- Top half of a bench stand's base; carries a tower that leans back 5 degrees. 2,000 a year.
- Datum: outline centre on the top face, y rearward.
- Lower half: outline 79 x 70 mm, corners R6, rear notch 54 x 13.5 mm; locating lip 1 mm thick, 1.5 mm high, 1.2 mm inside the outline. Its 2.9 mm screws rise 8.5 mm past the seam at (±31.5, -18.5) and (±31.5, 10.5).
- Tower skirt: opening 46.4 mm wide, y -16.3 to 7.7. The floor inside it lies 5.7 mm above the datum in front, 3.6 mm at the rear.
- Tower screws, leaning 5 degrees, cross the top face at (±12.5, -11.1) and (±16.7, 1.2). Heads 5.5 mm, seated 4.5 mm down. The tower's 6 mm posts, which take these screws, stand on the top face. Pull: 60 N each.
- A tower key, 12.8 mm wide narrowing to 8.8 mm, hangs 5.8 mm down near y -18.
- Drips fall at (0, -11.4) and must reach the front.
- Wiped with detergent or ethanol. No mould slides.

The leaning tower is the difficulty, because the mould has to pull straight. A wedge-shaped kerb, 46 mm wide with 1.25 mm walls, rises from the deck into the skirt with 0.2 mm of play. Its sloping top carries the tower's floor and sets the 5 degrees.

The screw holes are upright, 3.6 mm across at the deck, which is wide enough for a 2.9 mm screw that drifts 0.4 mm over its 4.5 mm grip. Only the head seats tilt, and they face the mould's pull.

The part is injection-moulded ABS with 2.2 mm walls. Ribs 1.25 mm thick and 7 mm deep tie the bosses to the walls and stiffen the deck against the screws' pull.

A channel 15 mm wide and 6 to 7 mm deep takes the key and leaves drips a way past its sides to the front edge. The kerb is open there. On a level floor drips would stand and not reach the front as they must, so the floor and the wall under it fall 1 mm toward the front, from 6 mm deep at the rear end to 7 mm at the front edge. The underside of that wall stays 1.9 mm above the seam, clear of the 1.5 mm lip. A rebate round the seam takes the lip with 0.2 mm of play. All four pilot holes stop 9.5 mm above the seam, 1 mm past the screws' tips. If the rear pair ran through into the two shallow recesses above it, ethanol from wiping could reach the strained ABS round the screws and crack it. Instead, 1 mm of ABS is left under the recesses.

The model, in CadQuery:

```python
"""Upper base. Its origin is the outline's centre at the seam, 11 mm below the brief's datum."""

from math import cos, radians, sin, sqrt, tan
import cadquery as cq

BASE_W, BASE_D, BASE_R = 79, 70, 6
UPPER_H = 11
EDGE_R = 2
SEAM_BREAK = 0.3
NOTCH_W, NOTCH_D, NOTCH_R, EAR_R = 54, 13.5, 1, 3.5
CHANNEL_W, CHANNEL_H, CHANNEL_R, CHANNEL_BLEND = 15, 6, 3, 0.8
CHANNEL_END = -6
CHANNEL_FALL = 1  # of the channel's floor, from its rear end to the front edge
RECESS_W, RECESS_D, RECESS_H, RECESS_X = 14, 7, 0.5, 29
WALL, RIB, RIB_H, ROOT_R, BASE_DRAFT = 2.2, 1.25, 7, 0.5, 1
LIP, LIP_H, PLAY = 1, 1.5, 0.2
SCREW_L = 13
PILOT_D = 2.35
CLEAR_D = 3.4
BOSS_D = 6
GRIP = 4.5  # from each head to its boss
PILOT_L = SCREW_L - GRIP + 1
SCREW_X, REAR_SCREW_Y = 31.5, 10.5
FRONT_SCREW_Y = -18.5
BASE_SCREWS = [(x, y) for y in (FRONT_SCREW_Y, REAR_SCREW_Y) for x in (-SCREW_X, SCREW_X)]
TOWER_W = 50
TOWER_D = 32.5
FRONT, HEEL_Y, LEAN = 11.5, 9.5, 5
BACK = TOWER_D - FRONT
KEY_FRONT = -7
SKIN = 1.8
FLOOR_Z = 5
DRAFT = 0.5
SKIRT_H = FLOOR_Z - SKIN
SLOPE = tan(radians(DRAFT))
BORE_D = 30.4  # tube 50 hole
LINER_T = 0.5
MAGNET_T = 4
STEEL_PLAY = 0.3
POLE_X = BORE_D / 2 + LINER_T + STEEL_PLAY
YOKE_X, YOKE_Y = POLE_X + MAGNET_T, POLE_X
FRONT_POST = (12.5, 0.5)
HEAD_SEAT_D = 8
KERB_R = 3
REAR_POST = [inside - STEEL_PLAY - BOSS_D / 2 for inside in (YOKE_X, YOKE_Y)]
POSTS = [(side * x, y) for x, y in (FRONT_POST, REAR_POST) for side in (-1, 1)]
LONG_RIBS = [side * (REAR_POST[0] + HEAD_SEAT_D / 2) for side in (-1, 1)]
AXIS_Y = HEEL_Y - BACK * cos(radians(LEAN))
AXIS_RISE = BACK * sin(radians(LEAN)) + PLAY
ON_DECK = cq.Plane(
    origin=(0, AXIS_Y, AXIS_RISE),
    xDir=(1, 0, 0),
    normal=(0, sin(radians(LEAN)), cos(radians(LEAN))),
)
TOWER_SCREWS = [(x, y, y * tan(radians(LEAN)) - AXIS_RISE - GRIP) for x, y in POSTS]


def rounded(corners):
    """A closed outline of square corners (x, y, r), each rounded to its radius r."""
    outline = cq.Workplane("XY")
    for i, (x, y, r) in enumerate(corners):
        corner = cq.Vector(x, y, 0)
        last_x, last_y, _ = corners[i - 1]
        next_x, next_y, _ = corners[(i + 1) % len(corners)]
        back = (cq.Vector(last_x, last_y, 0) - corner).normalized() * r
        ahead = (cq.Vector(next_x, next_y, 0) - corner).normalized() * r
        start, end = corner + back, corner + ahead
        middle = corner + (back + ahead) * (1 - sqrt(0.5))
        outline = outline.lineTo(start.x, start.y) if i else outline.moveTo(start.x, start.y)
        if r:
            outline = outline.threePointArc((middle.x, middle.y), (end.x, end.y))
    return outline.close()


def pin(d, z0, z1, grow=-1):
    """A drafted round, d across at z0, that narrows (or with grow=1 widens) toward z1."""
    height = abs(z1 - z0)
    cone = cq.Solid.makeCone(
        d / 2, d / 2 + grow * height * SLOPE, height, cq.Vector(0, 0, z0), cq.Vector(0, 0, z1 - z0)
    )
    return cq.Workplane(obj=cone)


def pilot(depth):
    """A screw's pilot hole with its lead-in."""
    lead_in = cq.Solid.makeCone(CLEAR_D / 2, PILOT_D / 2 - PLAY, 1.2, cq.Vector(0, 0, -PLAY), cq.Vector(0, 0, 1))
    return pin(PILOT_D, 0, depth).union(cq.Workplane(obj=lead_in))


def sunk(outline, depth, draft=DRAFT):
    """A drafted prism that hangs below a level outline."""
    return outline.extrude(depth, taper=draft).mirror("XY")


def base_block(height, inset=0):
    """The base's outline, set in by inset and drafted up from the seam."""
    x, y = BASE_W / 2 - inset, BASE_D / 2 - inset
    notch_x, notch_y = NOTCH_W / 2 + inset, BASE_D / 2 - NOTCH_D - inset
    base_r, ear_r, notch_r = BASE_R - inset, EAR_R - inset, NOTCH_R + inset
    outline = rounded(
        [
            (-x, -y, base_r),
            (x, -y, base_r),
            (x, y, base_r),
            (notch_x, y, ear_r),
            (notch_x, notch_y, notch_r),
            (-notch_x, notch_y, notch_r),
            (-notch_x, y, ear_r),
            (-x, y, base_r),
        ]
    )
    return outline.extrude(height, taper=BASE_DRAFT)


def base_room(height, boss_d, long_ribs=()):
    """The room inside a base half, round its screw bosses, the two cross ribs that tie them to the walls, and any long ribs."""
    ceiling = height - WALL
    room = base_block(ceiling, WALL)
    for y in (FRONT_SCREW_Y, REAR_SCREW_Y):
        room = room.cut(sunk(cq.Workplane("XY").rect(BASE_W, RIB), RIB_H).translate((0, y, ceiling)))
    for x in long_ribs:
        room = room.cut(sunk(cq.Workplane("XY").rect(RIB, BASE_D), RIB_H).translate((x, 0, ceiling)))
    for x, y in BASE_SCREWS:
        room = room.cut(pin(boss_d, 0, ceiling, grow=1).translate((x, y, 0)))
    return room.edges(">Z").fillet(ROOT_R)


def channel(grow=0):
    """The front channel of the upper base, or with grow the trough that encloses it."""
    x, y, r = CHANNEL_W / 2 + grow, BASE_D / 2 + grow, CHANNEL_R + 1 + grow
    outline = rounded([(-x, -y, r), (x, -y, r), (x, y, r), (-x, y, r)])
    # The floor falls to the front, so that drips run out
    floor = cq.Plane(
        origin=(0, CHANNEL_END, UPPER_H - CHANNEL_H - grow),
        xDir=(1, 0, 0),
        normal=(0, -CHANNEL_FALL, BASE_D / 2 + CHANNEL_END),
    )
    below = cq.Workplane(floor).rect(2 * BASE_W, 4 * BASE_D).extrude(-UPPER_H)
    return (
        sunk(outline, UPPER_H + grow, 2 * BASE_DRAFT)
        .translate((0, CHANNEL_END - BASE_D / 2, UPPER_H))
        .cut(below)
        .faces("<Z")
        .edges()
        .fillet(CHANNEL_R + grow)
    )


def kerb():
    """The wedge on the deck that the tower's floor sits on: it locates the tower and keeps spills from its screws."""
    front = ON_DECK.toWorldCoords((0, KEY_FRONT + SKIN + PLAY, SKIRT_H)).y
    back = ON_DECK.toWorldCoords((0, BACK - SKIN - PLAY, 0)).y
    side = TOWER_W / 2 - SKIN - PLAY
    gap = CHANNEL_W / 2 + CHANNEL_BLEND + PLAY
    inner_r = KERB_R - RIB
    outline = rounded(
        [
            (gap, front, 0),
            (side, front, KERB_R),
            (side, back, KERB_R),
            (-side, back, KERB_R),
            (-side, front, KERB_R),
            (-gap, front, 0),
            (-gap, front + RIB, 0),
            (-side + RIB, front + RIB, inner_r),
            (-side + RIB, back - RIB, inner_r),
            (side - RIB, back - RIB, inner_r),
            (side - RIB, front + RIB, inner_r),
            (gap, front + RIB, 0),
        ]
    )
    above = cq.Workplane(ON_DECK).workplane(offset=SKIRT_H).rect(2 * BASE_W, 2 * BASE_D).extrude(BASE_D)
    return outline.extrude(RIB_H, taper=DRAFT).cut(above)


ceiling = UPPER_H - WALL
seats = [ON_DECK.toWorldCoords(place) + cq.Vector(0, 0, UPPER_H) for place in TOWER_SCREWS]

base = base_block(UPPER_H).edges(">Z").fillet(EDGE_R).edges("<Z").chamfer(SEAM_BREAK)
# The blend runs from the channel's mouth all round its rim
mouth = cq.selectors.BoxSelector(
    (-CHANNEL_W, -BASE_D / 2 - 1, 1), (CHANNEL_W, -BASE_D / 2 + EDGE_R, UPPER_H + 1)
)
base = base.cut(channel()).edges(mouth).fillet(CHANNEL_BLEND)

# Hollowed, with a rebate for the lower base's lip
base = base.cut(base_room(UPPER_H, BOSS_D, LONG_RIBS).cut(channel(WALL)))
base = base.cut(base_block(LIP_H + PLAY, WALL - LIP - PLAY).cut(base_block(ceiling, WALL + PLAY)))

# Pilot holes, blind to keep ethanol from the screws; the rear pair ends under two shallow recesses
for x, y in BASE_SCREWS:
    base = base.cut(pilot(PILOT_L).translate((x, y, 0)))
recesses = (
    cq.Workplane("XY", origin=(0, 0, UPPER_H - RECESS_H))
    .pushPoints([(-RECESS_X, REAR_SCREW_Y), (RECESS_X, REAR_SCREW_Y)])
    .rect(RECESS_W, RECESS_D)
    .extrude(RECESS_H)
    .edges("|Z")
    .fillet(ROOT_R)
)
base = base.cut(recesses)
base = base.union(kerb().translate((0, 0, UPPER_H)))

# Seats square to the leaning tower's screws
for seat in seats:
    hole = (seat.x, seat.y + GRIP / 2 * sin(radians(LEAN)), 0)
    above = (
        cq.Workplane(cq.Plane(origin=seat, xDir=(1, 0, 0), normal=ON_DECK.zDir))
        .rect(3 * HEAD_SEAT_D, 3 * HEAD_SEAT_D)
        .extrude(UPPER_H)
    )
    base = base.union(pin(HEAD_SEAT_D, ceiling, 0).translate(hole).intersect(above))
    base = base.cut(pin(CLEAR_D + PLAY, UPPER_H, 0, grow=1).translate(hole))

result = base
```
